A core drill is held by its collar and pushed along a rail by a lead screw. This part links the three. Datum: drill axis, z 0 at the collar's lower end, x towards the rail, in mm.

- Collar: Ø43, 28 long. A separate cap clamps its far half, with M4 screws at y ±29, z 14.
- Rail side: a 5 mm plate with its face at x 40, over carriages with M3 threads, 3.5 deep, at y ±10, z 3.75 and 24.25.
- Lead nut: axis at x 42, y 36. Its body is Ø10.2, its flange rests at z 28, and its M3 screws are 8 either side along x.
- Room: x up to 58, y −45 to 56. A duct stands in to y 40 where x is below 12.
- Load: 450 N at the nut, 12 N m about the drill axis.
- Dust and vibration.
- 12 a year.

Clamp, rail and nut must stay true to each other under 450 N, so they share one solid block of aluminium 6061-T6, milled to its outline from above and as tall as the collar, 28 mm.

The mating face stops 0.5 mm short of the drill axis, so the two halves close on the collar before they meet. With 2 kN in each M4 screw and friction of 0.15, the clamp holds 2 × 4,000 × 0.15 × 0.0215 = 26 N m, twice the drill's peak. The threads are 12 mm deep.

The rail screws are reached through the empty collar bore. Their heads sink to leave 8 mm of metal, so M3 × 16 screws pass block and plate and enter the carriages by 3 mm.

A lobe reaches out to the nut, with a 10.3 mm bore and two M3 threads. It ends at x 55, 3 mm clear of the column behind. Outer corners are rounded by 4.5 mm.

The model, in FreeCAD:

```python
"""Saddle. Half of the drill's clamp, with the lobe for the lead nut."""

import FreeCAD as App
import Part
from FreeCAD import Vector

RAIL_12 = dict(w=12, h=8, pitch=25, sink=4.5, top=13, gap=3, block=(45.4, 27), holes=(20, 20), deep=3.5, apart=46)  # MGN12H
RAIL_12C = {**RAIL_12, "block": (34.7, 27), "holes": (15, 20), "apart": 35.5}  # MGN12C
TOOL_PLATE_X = 56
TOOL_T = 6
COLUMN_X = TOOL_PLATE_X - TOOL_T
DRILL_X = -8
COLLAR = 43
SADDLE_H = 28
CLAMP_Y = 29
CLAMP_GAP = 1
QUILL_PLATE = (62, 30, 5)
LEAD_X = 34
LEAD_Y = 36
NUT_HOLE = 8
X, Z = Vector(1, 0, 0), Vector(0, 0, 1)
SIDES = (-1, 1)  # the two signs, for pairs along x or y
CLEAR = {2: 2.4, 2.5: 2.9, 3: 3.4, 4: 4.5, 5: 5.5}


def both(size, middle=0):
    return middle - size / 2, middle + size / 2


def grid(dx, dy):
    return [(x, y) for x in both(dx) for y in both(dy)]


def block_holes(size):
    """The tapped holes of a rail's two blocks, along and across, from their middle."""
    return [(middle + x, y) for middle in both(size["apart"]) for x, y in grid(*size["holes"])]


def holes(d, depth, way, *starts):
    return [Part.makeCylinder(d / 2, depth, Vector(*at), way) for at in starts]


def sockets(d, depth, way, *starts, lead=0.5):
    """Holes with a lead-in."""
    cones = [Part.makeCone(d / 2 + lead, d / 2, lead, Vector(*at), way) for at in starts]
    return holes(d, depth, way, *starts) + cones


def profile(points, height, radius):
    """An outline in x, y extruded up along z, with its corners rounded."""
    corners = [Vector(x, y, 0) for x, y in points]
    solid = Part.Face(Part.makePolygon(corners + corners[:1])).extrude(Z * height)
    upright = [e for e in solid.Edges if abs(e.CenterOfMass.z - height / 2) < 1e-6]
    return solid.makeFillet(radius, upright)


QUILL_HOLES = block_holes(RAIL_12C)
SADDLE_BACK = COLUMN_X - RAIL_12C["top"] - QUILL_PLATE[2] - DRILL_X
NUT_AT = (LEAD_X - DRILL_X, LEAD_Y)
SADDLE_SCREWS = [(y, SADDLE_H / 2 + z) for z, y in QUILL_HOLES if abs(z) < SADDLE_H / 2]
SADDLE_WEB, SADDLE_SINK, NUT_BORE, NUT_TAP, CLAMP_TAP, LEAD_IN = 8, 6, 10.3, 7, 12, 0.4
NUT_SCREWS = [(NUT_AT[0] + s * NUT_HOLE, NUT_AT[1]) for s in SIDES]

ear, (nx, ny) = CLAMP_Y + 6, NUT_AT
saddle = profile([(CLAMP_GAP / 2, -ear), (16, -ear), (30, -17), (SADDLE_BACK, -17), (SADDLE_BACK, 21), (nx + 13, 27), (nx + 13, ny + 7), (nx + 6, ny + 12), (nx - 10, ny + 12), (16, ear), (CLAMP_GAP / 2, ear)], SADDLE_H, radius=4.5)
cuts = holes(COLLAR, SADDLE_H, Z, (0, 0, 0))
cuts += sockets(NUT_BORE, SADDLE_H, -Z, (nx, ny, SADDLE_H), lead=LEAD_IN)
cuts += holes(3, NUT_TAP, -Z, *[(x, y, SADDLE_H) for x, y in NUT_SCREWS])
cuts += holes(4, CLAMP_TAP, X, *[(CLAMP_GAP / 2, s * CLAMP_Y, SADDLE_H / 2) for s in SIDES])
cuts += holes(CLEAR[3], SADDLE_BACK, X, *[(0, y, z) for y, z in SADDLE_SCREWS])
cuts += holes(SADDLE_SINK, SADDLE_BACK - SADDLE_WEB, X, *[(0, y, z) for y, z in SADDLE_SCREWS])
for tool in cuts:
    saddle = saddle.cut(tool)

result = saddle.removeSplitter()
Part.show(result)
```
